Two free-turning wheels of a toy carry small rollers round a hub. The hub's screws and pin must be hidden behind something that looks like the toy's other wheels, which have seven twin-bar spokes in a 43.5 mm rim.

Measured from the hub's outer face and its axis:

- the face is a disc of 17.5 mm radius, with nine flush lobes that reach out to 23.4 mm
- three holes, 1.77 mm at the mouth and 1.7 mm further in, lie on a radius of 8.5 mm, 120 degrees apart, and are free for use; three sunk screw heads lie between them
- in the middle a boss, 6.4 mm across, stands 0.8 mm high, and the head of the fixed pin, 5.1 mm across, reaches 1.9 mm; the part turns with the hub and must not rub on this head, though the hub can slide on the pin, 0.1 mm outward and 0.55 mm inward from where it is measured here
- 10 mm are free outside the hub
- it carries no load but knocks, indoors
- 200,000 a year

This is a trim disc, so looks and a clean seat decide it. I mould it in ABS and spray it silver like the other rims.

The outer ring, from 18.8 to 20.8 mm radius, sits on the hub's nine lobes. Inside it the plate is lifted 1 mm off the hub and is 1.3 mm thick. The middle is domed over the pin's head, which reaches 1.9 mm, and 2.45 mm once the hub has slid 0.55 mm inward. A hollow 2.2 mm high would clear the head at rest, but be 0.25 mm too low then, and rub. So the hollow goes up to 2.8 mm out to a radius of 3 mm, and slopes from there to the plate's underside at 6 mm; this keeps 0.35 mm clear and leaves 1.2 mm of wall over the head.

Three pegs of 1.7 mm, 4 mm long, enter the free holes by 3 mm. They centre the disc, set its angle and give the cement something to hold.

Seven pairs of bars run out to the rim and close toward it. They are 1 mm wide on top and wider at the foot, so above the plate they leave the mould without slides. Their inner ends start in the dome. Left whole, they would hang up to 0.55 mm out of its underside and widen downward by 0.12 mm a side, which catches on the core, so the hollow cuts them flush with the underside. Fourteen shallow notches mark the rim. At 41.6 mm across, the disc comes close to the other wheels' 43.5 mm, and 4 mm of height leaves plenty of room outside.

The part in CadQuery (millimetres):

```python
"""Hub face."""

import math
import cadquery as cq

SIDES = (1, -1)  # left, right
SMALL_PILOT = 1.75
SPOKES = 7
HUB_SCREW_R = 8.5


def tan(degrees):
    return math.tan(math.radians(degrees))


def spokes(hub, rim, top, deep):
    """Seven spokes, each two bars that close toward the rim."""
    bars = []
    for side in SIDES:
        y = side * 1.9
        section = cq.Wire.makePolygon(
            [
                cq.Vector(hub, y - 0.85, top - deep),
                cq.Vector(hub, y + 0.85, top - deep),
                cq.Vector(hub, y + 0.5, top),
                cq.Vector(hub, y - 0.5, top),
            ],
            close=True,
        )
        bar = cq.Solid.extrudeLinear(section, [], cq.Vector(rim - hub, side * (0.55 - 1.9), 0))
        bars.append(cq.Workplane(obj=bar))
    return [bar.rotate((0, 0, 0), (0, 0, 1), 360 * k / SPOKES) for k in range(SPOKES) for bar in bars]


def rim_notches(top):
    return (
        cq.Workplane("XY", origin=(0, 0, top - 0.5))
        .polarArray(19.6, 90 / SPOKES, 360, 2 * SPOKES)
        .rect(1.4, 3)
        .extrude(1.5)
    )


face = (
    cq.Workplane("XZ")
    .polyline([(0, 1), (18.6, 1), (18.8, 0), (20.8, 0), (20.8, 2.9), (20.3, 3.5), (18.2, 3.5), (17.2, 2.3), (6.2, 2.3), (3, 4), (0, 4)])
    .close()
    .revolve(360, (0, 0), (0, 1))
)
for bar in spokes(3.6, 18, 3.4, 1.6):
    face = face.union(bar)

pins = (
    cq.Workplane("XY", origin=(0, 0, -3))
    .polarArray(HUB_SCREW_R, 30, 360, 3)
    .circle((SMALL_PILOT - 0.05) / 2)
    .extrude(4.5)
)
face = face.union(pins)

# the hollow over the pin's head, cut after the bars to trim their inner ends
hollow = cq.Solid.makeCone(3 + 1.9 * tan(59), 3, 1.9, cq.Vector(0, 0, 0.9))
face = face.cut(cq.Workplane(obj=hollow))
face = face.cut(rim_notches(3.5))

result = face
```
